A hydraulic power unit of 270 kg, with its oil, slides into a machine's frame from the rear and is then screwed down. It rests on two bearers, one under each end of its tank.

- The bearers span between two cross channels whose facing edges are 628 mm apart. Their tops must be level with the channels' tops, so that the unit slides freely.
- Distances from the front channel's edge: the tank's centre of mass is at 428 mm.
- Each tank end has a 3 mm foot, folded 40 mm outward, with two holes for M10 screws at 258 and 598 mm, 22 mm outside the end wall.
- The left and right ends are mirror images.
- The frame is welded and painted. 300 bearers a year are needed.

Each bearer carries half the unit, 1320 N. Taken as a point load at 428 mm on a 628 mm span, that gives 180 N m.

An 80 × 15 flat bar in S235 has a section modulus of 3000 mm³ and sees 60 MPa. It sags about 1.2 mm at most, which a tank doesn't mind. The bar is sawn to 628 mm and welded between the channels with its top flush.

Its middle lies 5 mm outside the tank's end wall, so it supports both the tank's edge and the folded foot. The screws then fall 17 mm from the middle line. I tap M10 holes on both sides of that line, four in all, so that one piece fits left and right; two stay unused. The 15 mm thickness gives ten turns of M10 thread, so no nuts have to be held under the tank.

The model, in CadQuery:

```python
"""Tank bearer. A flat bar between the channels"""

import cadquery as cq

SIDES = (-1, 1)
REAR_Y = 640
CHANNEL_W = 50
FRONT_CHANNEL_Y = -88
TANK_X = -240
TANK_Y = 390
TANK_L = 1120
BEARER_T, BEARERS_X = 15, [TANK_X + s * (TANK_L / 2 + 5) for s in SIDES]
TANK_SCREWS = [(s * (TANK_L / 2 + 22), y) for s in SIDES for y in (-170, 170)]

length = REAR_Y - FRONT_CHANNEL_Y - 2 * CHANNEL_W

result = (
    cq.Workplane("XY", origin=(0, 0, -BEARER_T))
    .box(80, length, BEARER_T, centered=(True, False, False))
    .faces(">Z")
    .workplane(origin=(0, 0, 0))
    .pushPoints([(x + TANK_X - BEARERS_X[x > 0], TANK_Y + y - FRONT_CHANNEL_Y - CHANNEL_W) for x, y in TANK_SCREWS])
    .hole(10)
)
```
